Floor plate of an indoor robot, 3,000 a year. Millimetres from its centre, x right, y rearward.
- Castors, M8: ±54, 135.
- Posts to the deck above, M5: ±70, −128; ±116, 88.
- Axle hangers below, M5: ±94.8, −96 and −68.
- Ballast, M5: ±60, −86.5; 3 mm dowels ±35.
- M4 screws: skirt ±64, −147; ±140, −110; ±142, 98. Dock ±32, 169. Buffers ±116.5, 47. Battery tray ±74, ±52; strap ±76, −21.
- Boards on M3 standoffs: ±15 and ±91, 80 and 148; ±48, −154 and −106.
- Floor sensors at radius 180: ±20, ±42, ±137, 180° from front; screws 15 either side.
- Passing through: battery 125 × 138, central, in a tray of 2 mm sheet; wheels 140 × 38 at ±150; 25 wide arms at ±116.5, y −95 to 27, and at 0, to y −151, rocking.
- Cables: battery lead at 0, 98, in a grommet for a 30 mm hole; motor leads come inward from the axles at ±104, 0, rock with the arms, and are tied to the plate at ±92, 56.
- Heels under the rear rim, radius 186 to 204, 8° and 36° each side: 255 N on any one.

Nearly everything here is a hole position in one plane, so I laser-cut a flat plate of S235 and bend nothing. The worst load is 255 N on an outer heel, about 70 mm behind the nearest post. I estimate 146 MPa beside that post in 4 mm plate, against a yield of 235; 3 mm would see (4/3)² as much, 260 MPa. It stays to be tested.

The rim is a 190 mm radius disc with four lobes reaching to 200, so each heel has steel above it. The battery gets an opening of 131.5 × 144.5 mm, and the rocking middle arm a 31 mm slot, 3 mm clear each side. The wheel bays run out through the rim. Between bay and battery only 17 mm of plate is left on each side, so the posts and the deck above have to share the bending.

M3, M4 and ballast threads are cut straight into the plate, which saves loose nuts. Standoffs are clinched. Zinc plating protects the edges.

The model, in FreeCAD:

```python
"""Chassis."""

import math
import FreeCAD as App
import Part
from FreeCAD import Vector

SIDES = (-1, 1)
CLEAR = {2: 2.4, 3: 3.4, 4: 4.5, 5: 5.5, 6: 6.6, 8: 8.5}  # clearance holes
CLINCH_HOLE = {3: 4.2, 4: 5.4, 6: 8.7}  # self-clinching nuts and standoffs
UP = Vector(0, 0, 1)


def both(points):
    """Each point with its mirror image across the middle plane."""
    return [(s * x, *rest) for x, *rest in points for s in SIDES]


def polar(r, degrees):
    return Vector(r * math.cos(math.radians(degrees)), r * math.sin(math.radians(degrees)), 0)


SKIRT_SCREWS = both([(64, -147), (140, -110), (142, 98)])
CASTORS = [(0, -140), (-54, 135), (54, 135)]
BASE_T = 4
CHASSIS_R = 190
DROP_R, DROP_ANGLES = 180, (-42, -20, 20, 42, -137, 180, 137)  # four ahead and three behind: one on each side of every castor, outside its swing
DROPS = [App.Placement(Vector(), App.Rotation(UP, a)) * App.Placement(Vector(0, -DROP_R, 0), App.Rotation()) for a in DROP_ANGLES]
HEEL_ANGLES = (-36, -8, 8, 36)  # from straight behind
LOBE_R, LOBE_REACH, CHASSIS_CORNER = 18, 200, 4  # the chassis reaches out over each heel
WEIGHT_Y = -86.5
WEIGHT_SCREWS, WEIGHT_DOWELS = both([(60, WEIGHT_Y)]), both([(35, WEIGHT_Y)])
ARM_X = 116.5
ARM_W = 25
ARM_Y = -82
CASTOR_ARM_NOSE = 11
CASTOR_ARM_ROOM = 3
CASTOR_ARM_WAY = ARM_W + 2 * CASTOR_ARM_ROOM
BUSH = (15, 17, 12, 23, 1)  # bore, outside, length, flange, its thickness
HANGER_T = 16
HANGER_SCREW_Y = 14
END_PLAY = 0.2
HANGER_X = ARM_X - ARM_W / 2 - END_PLAY - BUSH[4]
BUFFER_Y = 47
WHEEL_BAY = [(83, -14), (102, -14), (102, -99), (200, -99), (200, 87), (128, 87), (128, 33), (83, 33)]  # room for motor lead, arm and wheel
POSTS = both([(70, -128), (116, 88)])
BATTERY, TRAY_T = (125, 138, 68), 2  # it is unplugged from below, and comes out downward on its tray
BATTERY_GROMMET = (0, 98)
BATTERY_BAY = (BATTERY[0] + 2 * TRAY_T + 2.5, BATTERY[1] + 2 * TRAY_T + 2.5)
TRAY_SCREWS = both([(74, -52), (74, 52)])
STRAP_Y = -21
STRAP_X = 76
DROP_EARS = 15
DOCK_SCREWS = both([(32, 169)])
MOTOR_TIES = both([(92, 56)])
MOTOR_BOARD = ((76, 84), both([(34, 38), (34, -38)]))
MOTION_BOARD = ((104, 56), both([(48, 24), (48, -24)]))
MOTOR_BOARDS = [App.Placement(Vector(s * 53, 114, 0), App.Rotation(UP, -90 * s)) for s in SIDES]
AT_MOTION = App.Placement(Vector(0, -130, 0), App.Rotation())


def mounts(place, board):
    """The places of a board's mounting holes."""
    return [place.multVec(Vector(x, y, 0)) for x, y in board[1]]


BASE_STANDOFFS, MOTION_STANDOFFS = [p for place in MOTOR_BOARDS for p in mounts(place, MOTOR_BOARD)], mounts(AT_MOTION, MOTION_BOARD)


def chassis_rim():
    """A disc with a lobe over each heel."""
    lobe_at, corner_at = LOBE_REACH - LOBE_R, CHASSIS_R + CHASSIS_CORNER
    reach = LOBE_R + CHASSIS_CORNER
    # angle at the disc's centre between a lobe and the fillets beside it
    spread = math.degrees(math.acos((lobe_at**2 + corner_at**2 - reach**2) / (2 * lobe_at * corner_at)))

    def corner(angle, side):
        """A fillet's end on the disc, its middle and its end on the lobe."""
        centre = polar(corner_at, angle + side * spread)
        on_disc = polar(CHASSIS_R, angle + side * spread)
        on_lobe = centre + (polar(lobe_at, angle) - centre) * (CHASSIS_CORNER / reach)
        inward = (on_disc + on_lobe) * 0.5 - centre
        return on_disc, centre + inward * (CHASSIS_CORNER / inward.Length), on_lobe

    angles = [90 + a for a in HEEL_ANGLES]
    edges = []
    for angle, following in zip(angles, angles[1:] + [angles[0] + 360]):
        disc_1, middle_1, lobe_1 = corner(angle, -1)
        disc_2, middle_2, lobe_2 = corner(angle, 1)
        edges += [
            Part.Arc(disc_1, middle_1, lobe_1).toShape(),
            Part.Arc(lobe_1, polar(LOBE_REACH, angle), lobe_2).toShape(),
            Part.Arc(lobe_2, middle_2, disc_2).toShape(),
            Part.Arc(disc_2, polar(CHASSIS_R, (angle + following) / 2), corner(following, -1)[0]).toShape(),
        ]
    return Part.Face(Part.Wire(edges))


def holes(points, d):
    return [Part.makeCylinder(d / 2, BASE_T, Vector(x, y, 0)) for x, y in points]


def slot(length, width, place):
    """A slot along the x of its place."""
    x, r = (length - width) / 2, width / 2
    profile = Part.Wire([
        Part.LineSegment(Vector(-x, -r, 0), Vector(x, -r, 0)).toShape(),
        Part.Arc(Vector(x, -r, 0), Vector(x + r, 0, 0), Vector(x, r, 0)).toShape(),
        Part.LineSegment(Vector(x, r, 0), Vector(-x, r, 0)).toShape(),
        Part.Arc(Vector(-x, r, 0), Vector(-x - r, 0, 0), Vector(-x, -r, 0)).toShape(),
    ])
    return Part.Face(profile).extrude(Vector(0, 0, BASE_T)).transformed(place.toMatrix())


def bridges(points):
    """Pairs of slots for cable ties, along y."""
    return [slot(9, 4, App.Placement(Vector(x + s * 4.5, y, 0), App.Rotation(UP, 90))) for x, y in points for s in SIDES]


def plan(points):
    return [(p.x, p.y) for p in points]


DROP_SCREWS = [place.multVec(Vector(s * DROP_EARS, 0, 0)) for place in DROPS for s in SIDES]
HANGER_SCREWS = both([(HANGER_X - HANGER_T / 2, ARM_Y + s * HANGER_SCREW_Y) for s in SIDES])
BUFFERS = both([(ARM_X, BUFFER_Y)])

plate = chassis_rim().extrude(Vector(0, 0, BASE_T))

bays = []
for s in SIDES:
    points = [Vector(s * x, y, 0) for x, y in WHEEL_BAY][::s]
    bays.append(Part.Face(Part.makePolygon(points + points[:1])).extrude(Vector(0, 0, BASE_T)))
bays.append(Part.makeBox(*BATTERY_BAY, BASE_T, Vector(-BATTERY_BAY[0] / 2, -BATTERY_BAY[1] / 2, 0)))
way_length = CASTOR_ARM_NOSE + 2 * CASTOR_ARM_ROOM - CASTORS[0][1]
bays.append(Part.makeBox(CASTOR_ARM_WAY, way_length, BASE_T, Vector(-CASTOR_ARM_WAY / 2, -way_length, 0)))
for bay in bays:
    plate = plate.cut(bay)
plate = plate.removeSplitter()

# the upright edges of the bays, and where the wheel bays meet the rim
corners = [e for e in plate.Edges if e.BoundBox.ZLength > BASE_T / 2 and e.CenterOfMass.y < CHASSIS_R / 2]
plate = plate.makeFillet(CHASSIS_CORNER, corners)

cutters = holes(CASTORS[1:], CLEAR[8])
cutters += holes([BATTERY_GROMMET], 30)
cutters += holes(POSTS + HANGER_SCREWS, CLEAR[5])
cutters += holes(WEIGHT_SCREWS, 5)
cutters += holes(WEIGHT_DOWELS, CLEAR[3])
cutters += holes(SKIRT_SCREWS + DOCK_SCREWS + TRAY_SCREWS + BUFFERS + both([(STRAP_X, STRAP_Y)]), 4)
cutters += holes(plan(DROP_SCREWS), 3)
cutters += holes(plan(BASE_STANDOFFS + MOTION_STANDOFFS), CLINCH_HOLE[3])
cutters += [slot(17, 8, place) for place in DROPS]
cutters += bridges(MOTOR_TIES)

result = plate.cut(cutters)
Part.show(result)
```
